- Job: close the open end of a machine's floor leg, so that dirt and mop water stay out and no raw tube end meets a shoe.
- The leg is a 40 x 40 x 2 mm mild steel square tube. Its end is cut 25° off square, so the end face is 40 mm wide and 44.1 mm long; the opening in it is 36 x 39.7 mm.
- The leg's frame is welded, then painted in one go with this part on it.
- Load: kicks and knocks from a trolley; nothing steady.
- The part must not stand out past the tube's sides.
- 48 a year.

The cap has to cover a 36 x 39.7 mm opening and stay inside a 40 x 44.1 mm face. At 38 x 42 mm it laps the tube's wall by about 1 mm along each side, and leaves another 1 mm of wall bare outside it. That step is where the weld goes, and the weld covers the tube's sawn edge.

It is mild steel, like the leg, so it welds and paints with the frame. It is 2 mm thick, equal to the tube's wall, so both sides of the weld heat alike. The corners are rounded to 4 mm.

A laser cuts the blank complete. It has no holes and no folds, and either face can go outward.

The model, in build123d:

```python
"""Leg cap."""

from build123d import *

BASE = 40
CAP_T = 2


def both(half):
    return -half, half


def outline(corners, r=0, plane=Plane.XY):
    """A closed outline; a corner is (x, y), or (x, y, its own radius)."""
    with BuildSketch(plane) as sketch:
        turning = sum(a[0] * b[1] - a[1] * b[0] for a, b in zip(corners, corners[1:] + corners[:1]))
        Polygon(*[c[:2] for c in (corners if turning > 0 else corners[::-1])], align=None)
        for c in corners:
            if radius := (c[2] if len(c) > 2 else r):
                fillet(sketch.vertices().sort_by_distance((c[0], c[1], 0))[0], radius)
    return sketch.sketch


def rectangle(x, y):
    return [(x[0], y[0]), (x[1], y[0]), (x[1], y[1]), (x[0], y[1])]


with BuildPart() as cap:
    extrude(outline(rectangle(both(BASE / 2 - 1), both(BASE / 2 + 1)), 4), CAP_T)

result = cap.part
```
